Design the bearer that carries a router's deck between its two side beams. The beams' inner faces are 1,640 mm apart; the bearer's top is flush with theirs, and they are 120 mm high, with corners rounded to 12 mm. Eleven deck planks lie across it at a pitch of 158 mm, the middle one on the machine's centre line. Each has an M6 thread, 12 mm deep, in its underside on its own centre line, and must be pulled down from below. Each plank is one length, screwed in the same way to all four bearers and to the frame's two end members, which are 3,750 mm apart.

Deck and stock put 800 N on one bearer, spread evenly, and it may sag by 0.2 mm. The frame is welded and painted, and works in a dusty shop. Quantity: 400 a year, four to a machine.

A standard rectangular tube, sawn to 1,640 mm and welded in between the beams, is the cheapest stiff bearer. I stand a 50 x 100 x 4 mm S235 tube on edge. With 800 N spread over its length it sags about 0.17 mm, taking the ends as merely supported.

The planks' screws clamp only the upper wall, through eleven 8 mm holes at the 158 mm pitch. A screw through the full height would be over 100 mm long and would squeeze the tube. So the lower wall has a 14 mm hole under each one, which passes the screw with its 12 mm washer, and the key. All the holes are drilled in a jig. They also let the welding gas out, since the beams all but close both ends. Only the upper wall stands clear of the beams' rounded corners, by 3 to 12 mm. So the ends are welded at the sides and below, and not on top, where a bead would lift the outer planks.

The upper holes are 8 mm wide for the frame's sake. The usual 6.6 mm would leave the screws 0.3 mm each way, and a welded frame doesn't keep its bearers' places so closely over 3,750 mm. 8 mm gives 1 mm each way, and the welding jig must hold all six members to it. The screws are M6 x 16 with captive washers, 12 mm across and 1.6 mm thick, which bridge the wide holes. Through washer and wall they reach 10.4 mm into the planks' 12 mm threads. I ask the designer of the two end members for the same 8 mm holes and the same screws, as each plank is screwed to those too.

CAD program (build123d, mm):

```python
"""Cross member."""

from build123d import *

PLANK_SCREW_HOLE = 8  # for M6; takes up the welded frame's error over the planks' length, and washers bridge it
PLANKS = 11
PLANK_PITCH = 158
PLANK_X = [(k - PLANKS // 2) * PLANK_PITCH for k in range(PLANKS)]
SIDE_W = 100
SIDE_X = 870
SIDE_IN = SIDE_X - SIDE_W / 2
CROSS_W, CROSS_H, CROSS_WALL = 50, 100, 4
ACCESS_D = 14
UP = (0, 0, 1)
DOWN = (0, 0, -1)
UNDER = (Align.CENTER, Align.CENTER, Align.MAX)


def facing(normal, points):
    """A place at each point, with its z out of the face."""
    return [Location(Plane(point, z_dir=normal)) for point in points]


def holes(normal, points, d, depth):
    with Locations(*facing(normal, points)):
        Cylinder(d / 2, depth, align=UNDER, mode=Mode.SUBTRACT)


def box_tube(plane, width, height, wall, length):
    with BuildSketch(plane) as section:
        RectangleRounded(width, height, 2 * wall)
        RectangleRounded(width - 2 * wall, height - 2 * wall, wall, mode=Mode.SUBTRACT)
    extrude(section.sketch, length / 2, both=True)


with BuildPart() as member:
    box_tube(Plane.YZ, CROSS_W, CROSS_H, CROSS_WALL, 2 * SIDE_IN)
    holes(UP, [(x, 0, CROSS_H / 2) for x in PLANK_X], PLANK_SCREW_HOLE, CROSS_WALL)
    holes(DOWN, [(x, 0, -CROSS_H / 2) for x in PLANK_X], ACCESS_D, CROSS_WALL)

result = member.part
```
